- A small hood on the rear deck of an indoor robot. It houses a loudspeaker and closes the corner behind the camera's pedestal.
- Datum: the pedestal's axis and the floor; distances run backward.
- Deck: 3 mm plastic, slightly crowned, falling from 451 mm high at 86 mm back to 430 mm at 226 mm.
- Pedestal foot: its rear face is 100 mm back at 475 mm high and 90 mm back at 524 mm, flaring out toward the deck.
- Screws: 3.5 mm tapping screws from under the deck, at 141 mm back, 38 mm each side, and at 211 mm back on the middle line.
- Loudspeaker: 40 mm across, 5.5 mm deep, waterproof, 171 mm back, facing up; its lead comes through the deck below it.
- An antenna's foot begins about 98 mm to one side of the middle line.
- Disinfectant fog, and the odd hand leaning on it.
- 50 a year.

Two of this hood's edges must follow curved neighbours, the crowned deck and the flaring foot. At 50 a year no mould pays for that, so it is printed in nylon powder, then filled and painted against the fog.

In plan it narrows from 152 mm at the pedestal to 88 mm at the rear, inside the antenna's limit. The wall is 3 mm. Next to the foot it is left solid, and it rises there to 524 mm as a collar, trimmed to a 0.5 mm gap.

The loudspeaker is glued under a 5 mm thick panel, 50 mm across, with 17 holes of 3 mm: 120 mm² of opening. The panel is level although the roof slopes, so a level rim, 469 mm high, would join the roof only along its rear. Toward the pedestal it would leave a gap of up to 5 mm, where water could run in and reach the lead's 12 mm hole in the deck, right over a motor driver. So the rim runs up into the roof all round, whose top face is 478 mm high toward the pedestal. Nearly 3 mm of water can still stand on the panel before it spills over at the rear. The loudspeaker is waterproof, but may sound dull until the panel is dry.

The gap at the foot lets a little water in too, so the lead's hole gets a rubber grommet, for 12 mm in a 3 mm wall. Its 2.5 mm bore closes round the 3 mm lead, which is drawn through before its plug is fitted.

Three posts, 10 mm across with 2.7 mm holes, take the screws from below, so none shows on top.

The model, in build123d:

```python
"""Sensor cowl. The black hood behind the pedestal, over the loudspeaker.

x runs forward, with the pedestal's axis at x = -114; z is the height above the floor."""

import math
from functools import cache
from build123d import *

CUT = Mode.SUBTRACT
X, Y, Z = Vector(1, 0, 0), Vector(0, 1, 0), Vector(0, 0, 1)


def polar(r, degrees):
    return r * math.cos(math.radians(degrees)), r * math.sin(math.radians(degrees))


def circle_of(pcd, count, first=0):
    return [polar(pcd / 2, first + 360 * k / count) for k in range(count)]


def oblong(u0, u1, v0, v1, r=0):
    return [(u0, v0, r), (u1, v0, r), (u1, v1, r), (u0, v1, r)]


WALL = 3
DECK_FLAT = 120
SILL_Z = 50
BODY_ROWS = [
    (-440, 205, 238, 310, 214, 402, 25, 414), (-390, 227, 253, 312, 226, 408, 25, 422), (-340, 242, 261, 314, 231, 415, 25, 430),
    (-280, 250, 265.3, 317, 232, 424, 25, 440), (-200, 251, 266.2, 322, 231, 434, 25, 451), (-100, 251, 266.6, 328, 229, 445, 25, 460),
    (0, 251, 266.9, 334, 228, 452, 22, 462), (100, 251, 267.2, 339, 227, 455, 18, 462), (200, 251, 267.4, 343, 225, 456, 13, 462),
    (265, 247, 267, 346, 220, 455, 11, 462), (315, 227, 263, 348, 213, 454, 10, 462), (355, 198, 252, 349, 206, 453, 10, 462), (415, 146, 226, 350, 197, 449, 10, 457)]
COWL_SCREWS = [(-255, -38), (-255, 38), (-325, 0)]
SPEAKER_X = -285
PED_X = -114
PED_SEAM = 595
FOOT_ROWS = [(z, 82 + 0.115 * (PED_SEAM - z) + flare, 82 + 0.09 * (PED_SEAM - z) + flare, 46 + 0.08 * (PED_SEAM - z) + flare) for z, flare in zip(range(439, PED_SEAM + 1, 12), (46, 23, 10, 4, 1.5, 0.5, *[0] * 8))]


def block(x0, x1, y0, y1, z0, z1):
    return Solid.make_box(abs(x1 - x0), abs(y1 - y0), abs(z1 - z0), Plane((min(x0, x1), min(y0, y1), min(z0, z1))))


def rod(d, start, end, at=(0, 0, 0), way=Z):
    """A cylinder from start to end, measured along way from at."""
    way = Vector(way).normalized()
    return Solid.make_cylinder(d / 2, abs(end - start), Plane(Vector(*at) + way * min(start, end), z_dir=way))


def outline(points):
    """A closed wire through (u, v) or (u, v, corner radius)."""
    spots, edges = [], []
    for k, (u, v, *r) in enumerate(points):
        p = Vector(u, v)
        if not r or not r[0]:
            spots.append([p])
            continue
        a, b = ((Vector(*points[i % len(points)][:2]) - p).normalized() for i in (k - 1, k + 1))
        half = math.acos(a.dot(b)) / 2
        spots.append([p + a * (r[0] / math.tan(half)), p + (a + b).normalized() * (r[0] / math.sin(half) - r[0]), p + b * (r[0] / math.tan(half))])
    for here, then in zip(spots, spots[1:] + spots[:1]):
        if len(here) == 3:
            edges.append(Edge.make_three_point_arc(*here))
        if (here[-1] - then[0]).length > 1e-6:
            edges.append(Edge.make_line(here[-1], then[0]))
    return Wire(edges)


def both_sides(half):
    """The whole of an outline that is given for u > 0."""
    return half + [(-u, *rest) for u, *rest in half[::-1]]


def grown(points, by):
    """An anticlockwise outline moved outward; by is one distance, or one for each side."""
    by = by if isinstance(by, list) else [by] * len(points)
    out = []
    for k, (u, v, *r) in enumerate(points):
        p = Vector(u, v)
        a, b = (p - Vector(*points[k - 1][:2])).normalized(), (Vector(*points[(k + 1) % len(points)][:2]) - p).normalized()
        turn = a.cross(b).Z
        q = p + (a * by[k] - b * by[k - 1]) / turn
        out.append((q.X, q.Y, max(r[0] + math.copysign(1, turn) * (by[k] + by[k - 1]) / 2, 0) if r and r[0] else 0))
    return out


def level(axis, at):
    """The plane square to an axis, with (x, y), (x, z) or (y, z) in it."""
    return {"z": Plane.XY.offset(at), "y": Plane.XZ.offset(-at), "x": Plane.YZ.offset(at)}[axis]


def prism(points, start, end, axis="z"):
    return Solid.extrude(level(axis, start) * Face(outline(points)), {"x": X, "y": Y, "z": Z}[axis] * (end - start))


def lofted(rows, axis="z", ruled=True):
    """A body through (place along the axis, outline) rows."""
    return Solid.make_loft([level(axis, at) * outline(points) for at, points in rows], ruled)


def slope(rows, k, i):
    a, b = rows[max(k - 1, 0)], rows[min(k + 1, len(rows) - 1)]
    return (b[i] - a[i]) / (b[0] - a[0])


def even(rows, count):
    """Rows at even steps, on curves that pass through the given ones and never overshoot them."""
    def rate(k, i):
        sides = [(rows[j + 1][i] - rows[j][i]) / (rows[j + 1][0] - rows[j][0]) for j in (k - 1, k) if 0 <= j < len(rows) - 1]
        return 2 * sides[0] * sides[-1] / (sides[0] + sides[-1]) if sides[0] * sides[-1] > 0 else 0

    out = []
    for n in range(count + 1):
        place = rows[0][0] + (rows[-1][0] - rows[0][0]) * n / count
        k = max(j for j in range(len(rows) - 1) if rows[j][0] <= place)
        h = rows[k + 1][0] - rows[k][0]
        t = (place - rows[k][0]) / h
        out.append((place, *(a + (b - a) * t * t * (3 - 2 * t) + h * t * (1 - t) * (rate(k, i) * (1 - t) - rate(k + 1, i) * t) for i, (a, b) in enumerate(zip(rows[k], rows[k + 1])) if i)))
    return out


def centred(length, width, r=0, at=(0, 0)):
    return oblong(at[0] - length / 2, at[0] + length / 2, at[1] - width / 2, at[1] + width / 2, r)


def pins(d, spots, start, end):
    return [rod(d, start, end, (x, y, 0)) for x, y in spots]


def shifted(spots, x, y):
    return [(u + x, v + y) for u, v in spots]


@cache
def flanks(inset=0):
    """Flanks, shoulders and deck as one long body, inset under the skin."""
    rows, given = [], even(BODY_ROWS, 19)
    for k, (x, sill, wide, crease, top, high, r, deck) in enumerate(given):
        half = [(sill, SILL_Z), (wide, crease), (top, high, r), (DECK_FLAT, deck, 250)]
        lean = [(slope(given, k, 1) + slope(given, k, 2)) / 2, (slope(given, k, 2) + slope(given, k, 4)) / 2, slope(given, k, 5), slope(given, k, 7)]
        by = [-inset * math.hypot(1, s) for s in lean]
        rows.append((x, grown(both_sides(half), by + by[2::-1] + [inset])))
    return lofted(rows, "x", ruled=False)


def on_skin(body, start, way):
    """Where a line from outside first meets a body: a plane there, with z pointing out."""
    point, normal = min(body.find_intersection_points(Axis(start, way)), key=lambda hit: (hit[0] - Vector(*start)).length)
    return Plane(point, z_dir=normal if normal.dot(Vector(way)) < 0 else -normal)


def kept(shape, tool):
    return max(shape.intersect(tool).solids(), key=lambda s: s.volume)


def foot_form(inset=0):
    return lofted([(z, centred(2 * (a - inset), 2 * (b - inset), r - inset, (PED_X, 0))) for z, a, b, r in FOOT_ROWS], ruled=False)


def under_deck(x, y):
    """The deck's underside at a screw, with z pointing down."""
    seat = on_skin(flanks(WALL), (x, y, 480), -Z)
    return Plane(seat.origin, z_dir=-seat.z_dir)


plan = lambda c: [(-346 + c, -44 + c, 26 - c), (-188, -76 + c, 4), (-188, 76 - c, 4), (-346 + c, 44 - c, 26 - c)]
roof = lambda c: prism([(-360, 400), (-180, 400), (-180, 524 - c), (-216 + c, 524 - c), (-222 + c, 484 - c, 8), (-330, 466 - c, 30), (-360, 446 - c)], -80, 80, "y")
seats = [under_deck(*spot) for spot in COWL_SCREWS]
with BuildPart() as part:
    add(kept(prism(plan(0), 405, 530), roof(0)))
    add(kept(prism(plan(3), 395, 530), roof(3)).cut(block(-238, -170, -90, 90, 390, 540)), mode=CUT)
    add([rod(10, 410, 465 if s.origin.X < -300 else 477, (s.origin.X, s.origin.Y, 0)) for s in seats] + [kept(rod(50, 462, 490, (SPEAKER_X, 0, 0)), roof(WALL / 2))])  # the panel's rim ends within the roof, so that no water runs in between them
    add([rod(44, 467, 490, (SPEAKER_X, 0, 0)), *pins(3, shifted([(0, 0), *circle_of(14, 6), *circle_of(28, 10)], SPEAKER_X, 0), 460, 470)], mode=CUT)
    add(flanks(), mode=CUT)
    add(foot_form(-0.5), mode=CUT)
    add([s * rod(2.7, -15, 0) for s in seats], mode=CUT)

result = part.part
```
